Twelve evenly spaced 10 mm balls shut the collet of a rotary indexer by wedging between a cone on its 36 mm drawtube and this part, which passes their 5 kN thrust to a spindle shoulder of 44 to 48 mm diameter. Measured back from that shoulder, the spindle's 43.96 mm tail is 9.5 mm long, with a 3.2 mm locating hole at 5.5 mm; 30° clockwise from it, seen from the front, a 4 mm detent pin, its spring and a 10-32 plug stack 17.4 mm outwards from 17.5 mm radius. The balls, centred at 25.5 mm, move in from 25.4 to 23.2 mm radius under a greased cam sleeve (mouth 60.8 mm, crest 56.4 mm) that needs guiding and a stop at 9.5 mm, a 42 mm wave spring seats at 17 mm, and 1,200 a year must fit a 72 mm bore.

Each ball pushes with 5,000 / 12 = 417 N, and a 10 mm ball on a flat steel face then presses at about 3.5 GPa by Hertz's formula. That needs a hard race, so the ring is turned from 20MnCr5, slotted, case-hardened to 60 HRC and ground. The case stops short of the two 10-32 threads.

With the collet shut, the balls bear at 23.2 mm radius. The wall behind them starts at 22 mm, so the thrust runs straight along it to the shoulder, and the 3.5 mm web inside only has to seat the spring.

Slots 10.2 mm wide keep the balls apart and reach 1 mm past their centres. Their collar is 55 mm across, to pass inside the sleeve's crest. A 60.72 mm boss guides the closing sleeve with 0.08 mm of play, and the step up to 70 mm stops it. The detent stack needs that 70 mm too: it ends at 34.9 mm radius. A dog-point screw in the second thread holds the ring on the tail.

CAD program (CadQuery, mm):

```python
"""Thrust ring. z runs forward and the spindle's shoulder is at z = 50.5, so a distance back from it is 50.5 - z."""

from math import cos, radians, sin, tan
import cadquery as cq

UNF_10 = (4.83, 0.794, 4.1)  # d, pitch, drill
TAIL_D = 44
FORK_ARM = 34
DOWEL_ANGLE = 22
SWING = 16
ROLLER_PLAY = 0.3
DOWEL_AT = (FORK_ARM * cos(radians(DOWEL_ANGLE)), FORK_ARM * sin(radians(DOWEL_ANGLE)))
STROKE = DOWEL_AT[1] - FORK_ARM * sin(radians(DOWEL_ANGLE - SWING)) - ROLLER_PLAY / 2
BALLS = 12
BALL_D = 10
BALL_S = 25
BALL_R = 25.4
SLEEVE_S = 13
SLEEVE_L = 19
SLEEVE_MOUTH = 2 * BALL_R + BALL_D
TAKE_UP = 35
RAMP_S = BALL_S - BALL_D / 2 * tan(radians(TAKE_UP / 2))
TUBE_D = 36
RACE_S, RING_S, RING_D, SPRING_S = BALL_S + BALL_D / 2, 50.5, 70, 33.5
TUBE_BORE = TUBE_D + 0.2
RING_BOSS_D, GUIDE_S, STOP_S = SLEEVE_MOUTH - 0.08, RAMP_S + STROKE + 0.3, SLEEVE_S + SLEEVE_L + STROKE
CAGE_D, CAGE_BORE, CAGE_S, BALL_SLOT = 55, 43, BALL_S - 1, BALL_D + 0.2
DETENT_S = 45
RING_SCREW_TURN = 30
X = cq.Vector(1, 0, 0)
Z = cq.Vector(0, 0, 1)
# place, way, thread, length, depth
DETENT_TAP = (X * (RING_D / 2) + Z * DETENT_S, X * -1, UNF_10, 6.5, 14.5)
RING_SCREW_WAY = cq.Vector(cos(radians(RING_SCREW_TURN)), sin(radians(RING_SCREW_TURN)), 0)
RING_TAP = (RING_SCREW_WAY * (RING_D / 2) + Z * DETENT_S, RING_SCREW_WAY * -1, UNF_10, 15, 17)


def turned(*points):
    """Revolves a half section through corners (diameter, z)."""
    return (
        cq.Workplane("XZ")
        .polyline([(d / 2, z) for d, z in points])
        .close()
        .revolve(360, (0, 0, 0), (0, 1, 0))
    )


def tapped(place, way, thread, length, depth):
    d, _, core = thread
    plane = cq.Plane(origin=place, xDir=Z, normal=way)
    drilling = cq.Workplane(plane).circle(core / 2).extrude(depth)
    return drilling.union(cq.Workplane(plane).circle(d / 2).extrude(length))


boss, stop, bore = RING_BOSS_D, STOP_S, TUBE_BORE
thrust = turned(
    (CAGE_BORE, CAGE_S), (CAGE_D, CAGE_S), (CAGE_D, RACE_S), (boss, GUIDE_S), (boss, stop),
    (RING_D, stop), (RING_D, RING_S), (TAIL_D, RING_S), (TAIL_D, SPRING_S), (bore, SPRING_S),
    (bore, RACE_S), (CAGE_BORE, RACE_S),
)
thrust = thrust.faces("<Z").edges(cq.selectors.RadiusNthSelector(-1)).chamfer(0.5)
thrust = thrust.faces(">Z").edges(cq.selectors.RadiusNthSelector(0)).chamfer(0.5)
thrust = thrust.edges(cq.selectors.RadiusNthSelector(-1)).chamfer(0.4)

slots = (
    cq.Workplane("XY", origin=(0, 0, CAGE_S))
    .polarArray(CAGE_D / 2, 0, 360, BALLS)
    .rect(CAGE_D / 4, BALL_SLOT)
    .extrude(RACE_S - CAGE_S)
)
thrust = thrust.cut(slots).cut(tapped(*DETENT_TAP)).cut(tapped(*RING_TAP))

result = thrust
```
